Design the front cover of a lifting carriage on a medical cart. It rides up and down with the carriage, carries no load and is wiped daily. Take the column's axis, x rearward, and the underside of the carriage's top plate as z 0. The cover must hide the column tube down to z -438, and two shoulder caps sit on it from z 251. It must cover the edges of a rear panel whose outer face is at x 31. Inside, metal supports touch it 82.9 mm from the centre at x -10, z -370, and 82.4 mm at x -27, z 74. M4 screws come in there through thin side panels. A steel fork reaches x -117 near the top. Between its cheeks, 41 mm apart, an arm's 28 mm neck turns about x -76, z 255; below the caps its front sweeps within 46 mm of that axis. Beyond x -155 the cover would cost reach over the couch. Yearly need: 250.

A cover almost 700 mm tall, open at the back and free of bosses, suits vacuum forming at 250 a year. I use ABS in its own colour, with a wall of 3 mm once formed. The sheet must start at about 6 mm, since drawing it 110 to 170 mm deep roughly doubles its area. The slot is routed and the holes are drilled afterwards.

The section is a U. Its sides open toward the rear by 1.5° each, which lets it off the tool and brings the inner faces onto the metal supports. The front is slightly crowned and the corners are rounded to 11 mm. From the waist up, the front leans forward to clear the fork and ends about 138 mm ahead of the axis, inside the limit.

The neck gets a slot 41 mm wide, as wide as the fork's gap, with a rounded bottom at z 211. A tapering groove leads up to it. The upper edge is drawn 0.3 mm under the caps. A formed and routed edge can stray by more than that, so the fitter sets this gap before tightening the screws, whose holes let the cover shift 0.75 mm each way. The four screw holes are 5.5 mm for M4, to take up the spread of a formed part.

CAD program (build123d, mm):

```python
"""Front shroud. The brief's datum (x 0, z 0) lies at x -46, z 935 here."""

import math
from build123d import *

CUT = Mode.SUBTRACT
KEEP = Mode.INTERSECT
Y = Vector(0, 1, 0)
Z = Vector(0, 0, 1)
SIDES = (-1, 1)  # the side at -y, the side at +y
FORMED_WALL = 3
SHROUD_Z, SHROUD_BACK, SHROUD_Y, SHROUD_DRAFT = (490, 1186), -12, 87, 1.5
SHROUD_FRONT = [(-122, 440), (-121, 570), (-121, 700), (-124, 800), (-132, 885), (-146, 990), (-161, 1063), (-175, 1125), (-184, 1186), (-186, 1240)]
SHROUD_GROOVE = [(-177, 1215), (-157, 1040)]  # its floor
SLOT_Y, SLOT_BOTTOM = 20.5, 1146
SHROUD_SCREWS = [(-56, 565), (-73, 1009)]


def tan(degrees):
    return math.tan(math.radians(degrees))


def rim(corners):
    """A closed wire through corners (x, y) or (x, y, radius)."""
    points, stops, edges = [Vector(*c[:2]) for c in corners], [], []
    for k, corner in enumerate(corners):
        here = points[k]
        a, b = (points[k - 1] - here).normalized(), (points[(k + 1) % len(points)] - here).normalized()
        radius, half = corner[2] if len(corner) > 2 else 0, math.radians(a.get_angle(b)) / 2
        reach = radius / math.tan(half)
        stops.append((here + a * reach, here + (a + b).normalized() * (radius / math.sin(half) - radius), here + b * reach) if reach > 1e-6 else (here,))
    for k, stop in enumerate(stops):
        if len(stop) == 3:
            edges.append(Edge.make_three_point_arc(*stop))
        edges.append(Edge.make_line(stop[-1], stops[(k + 1) % len(stops)][0]))
    return Wire(edges)


def outline(corners):
    face = Face(rim(corners))
    return face if face.normal_at().Z > 0 else -face


def mirrored(half):
    """The corners of one side (y >= 0), and those of the other."""
    return [*half, *[(c[0], -c[1], *c[2:]) for c in half[::-1] if c[1]]]


def inset(corners, by):
    """The same outline, smaller all round."""
    points, out = [Vector(*c[:2]) for c in corners], []
    hand = math.copysign(1, sum(points[k - 1].cross(p).Z for k, p in enumerate(points)))
    for k, corner in enumerate(corners):
        a, b = (points[k] - points[k - 1]).normalized(), (points[(k + 1) % len(points)] - points[k]).normalized()
        moved = points[k] + Z.cross(a + b) * (hand * by / (1 + a.dot(b)))
        radius = corner[2] if len(corner) > 2 else 0
        out.append((moved.X, moved.Y, radius and max(radius - by * math.copysign(1, a.cross(b).Z * hand), 0.5)))
    return out


def prism(corners, z0, z1, plane=Plane.XY):
    return Solid.extrude(plane.offset(z0) * outline(corners), plane.z_dir * (z1 - z0))


def block(x0, x1, y0, y1, z0, z1):
    return Solid.make_box(x1 - x0, abs(y1 - y0), z1 - z0, Plane((x0, min(y0, y1), z0)))


def rod(at, along, d, length, draft=0):
    plane = Plane(Vector(at), z_dir=Vector(along))
    return Solid.make_cone(d / 2, d / 2 - length * tan(draft), length, plane) if draft else Solid.make_cylinder(d / 2, length, plane)


def holes(places, along, d, depth):
    add([rod(at, along, d, depth) for at in places], mode=CUT)


def leaning(origin, x_dir, z_dir):
    return Plane(Vector(origin), Vector(x_dir).normalized(), Vector(z_dir).normalized())


def hood(profile, open_x, half, draft, wall, past=0, radius=11, crown=5):
    """A U-shaped cover's body inside this much wall: its face follows the profile (x, z), and it is open at open_x."""
    way = math.copysign(1, open_x - profile[0][0])
    line = Edge.make_spline([(x, 0, z) for x, z in profile])
    stations = [(line @ (k / 16)) + (line % (k / 16)).cross(Y) * (-way * wall) for k in range(17)]
    back, wide = open_x + way * (past + 20), half + 12
    sections = [Wire([Edge.make_three_point_arc((p.X + way * crown * 1.4, -wide, p.Z), p, (p.X + way * crown * 1.4, wide, p.Z)),
                      *Wire.make_polygon([(p.X + way * crown * 1.4, wide, p.Z), (back, wide, p.Z), (back, -wide, p.Z), (p.X + way * crown * 1.4, -wide, p.Z)], close=False).edges()]) for p in stations]
    with BuildPart() as body:
        add(Solid.make_loft(sections))
        add(prism(mirrored([(open_x + way * past, half - wall + past * tan(draft)), (open_x - way * 220, half - wall - 220 * tan(draft))]), stations[0].Z + 5, stations[-1].Z - 5), mode=KEEP)
        fillet([e for e in body.edges().sort_by(SortBy.LENGTH)[-4:] if abs(e.center().X - open_x - way * past) > 20], radius - wall)
    return body.part


def shroud_body(wall, past=0):
    (top_x, top), (low_x, low) = SHROUD_GROOVE
    with BuildPart() as body:
        add(hood(SHROUD_FRONT, SHROUD_BACK, SHROUD_Y, SHROUD_DRAFT, wall, past))
        add(Solid.make_loft([Plane.XY.offset(z) * rim(inset(mirrored([(x, half, 6), (x - 30, half + 36)]), -wall)) for x, z, half in ((top_x, top, 27), (low_x, low, 18))], True), mode=CUT)
    return body.part


def side_plane(side, x, half, draft):
    """The drafted side of a cover with this half width at x: the plane's x and y are nearly the program's x and z, as seen from -y."""
    return leaning((0, side * (half - x * tan(draft)), 0), (1, side * tan(draft), 0), (side * tan(draft), -1, 0))


def on_shroud(side, x, z, out=0):
    return shroud_plane(side).from_local_coords((x, z, -side * out))


def shroud_plane(side):
    return side_plane(side, SHROUD_BACK, SHROUD_Y, SHROUD_DRAFT)


def outward(on, side):
    return on(side, 0, 0, 1) - on(side, 0, 0)


NECK_SLOT = [(-SLOT_Y, SHROUD_Z[1] + 30), (-SLOT_Y, SLOT_BOTTOM, 19), (SLOT_Y, SLOT_BOTTOM, 19), (SLOT_Y, SHROUD_Z[1] + 30)]

with BuildPart() as shroud:
    add(shroud_body(0))
    add(block(-250, 0, -100, 100, SHROUD_Z[0], SHROUD_Z[1] - 0.3), mode=KEEP)  # a seam under the caps
    add(shroud_body(FORMED_WALL, 5), mode=CUT)
    add(prism(NECK_SLOT, -220, -150, Plane.YZ), mode=CUT)
    for side in SIDES:
        holes([on_shroud(side, x, z, 1) for x, z in SHROUD_SCREWS], -outward(on_shroud, side), 5.5, 6)

result = shroud.part
```
